One shaft of a small clockwork gear train needs a design. It carries a pinion and wheel that are already joined into one piece, 4.0 mm long with a 2.0 mm bore.

Measured from the middle of the frame, that piece must lie between 3.8 and 7.8 mm on the right, and it must neither slip nor creep inward. Its inner end is a flat face 3.8 mm across.

The frame plates are 0.5 mm thick with inner faces at 8 mm on both sides, and have plain bearing holes of 1.65 mm. Leave 0.15 mm of end play at each. The second plate is lowered over several shaft ends at once, so yours should find its hole easily.

With the train blocked and the spring overwound, the teeth push sideways with 13 N at 6.6 mm and 3 N at 4.5 mm. Otherwise it turns freely, oiled once. 30,000 a year.

The piece on it needs a stop and a grip, and the plates need a shoulder each, so the shaft has three diameters. It is headed from C10C wire and nickel-plated.

The middle is 2.8 mm thick and 7.6 mm long. Its end, 3.8 mm from the frame's middle, stops the gear piece. A 2 mm seat follows, with a knurl 3.5 mm long that adds 0.08 mm to the diameter and grips the bore. The seat ends at 7.85 mm, which leaves the 0.15 mm of end play.

The pivots are 1.5 mm thick and 1.5 mm long. They pass right through the plates, and 0.45 mm chamfers make their ends pointed enough to find the holes.

Under the blocked load the seat bends with some 35 MPa, so there is plenty in hand. Both ends are alike, although only one carries gears: the shaft can then be picked up either way round.

The model, in FreeCAD:

```python
"""Second spindle."""

import FreeCAD as App
import Part
from FreeCAD import Vector

WIRE = 2
KNURL = 0.08
SHAFT_BODY = 2.8
PLATE_X = 8
END_PLAY = 0.15  # at each plate
SHAFT_X = PLATE_X - END_PLAY
PIVOT_D, PIVOT_L, PIVOT_POINT, SEAT_L = 1.5, 1.5, 0.45, 3.5
SECOND_STOP = 3.8


def shaft(steps, knurls, point):
    """Cylinders (d, length) in a row about z = 0, with pointed ends and raised knurls (d, from, to)."""
    half = sum(length for _, length in steps) / 2
    start = -half
    cylinders = []
    for d, length in steps:
        cylinders.append(Part.makeCylinder(d / 2, length, Vector(0, 0, start)))
        start += length
    wire = cylinders[0].multiFuse(cylinders[1:]).removeSplitter()
    ends = [e for e in wire.Edges if abs(abs(e.CenterOfMass.z) - half) < 1e-4]
    wire = wire.makeChamfer(point, ends)
    rings = [Part.makeCylinder((d + KNURL) / 2, end - start, Vector(0, 0, start)) for d, start, end in knurls]
    return wire.multiFuse(rings).removeSplitter()


def spindle_sizes(stop):
    """A body with a knurled seat and a pivot at each end. The body reaches from z = 0 to stop both ways."""
    end, seat = [(PIVOT_D, PIVOT_L), (WIRE, SHAFT_X - stop)], min(stop + SEAT_L, SHAFT_X - 0.4)
    return [*end, (SHAFT_BODY, 2 * stop), *end[::-1]], [(WIRE, -seat, -stop), (WIRE, stop, seat)]


result = shaft(*spindle_sizes(SECOND_STOP), PIVOT_POINT)
Part.show(result)
```
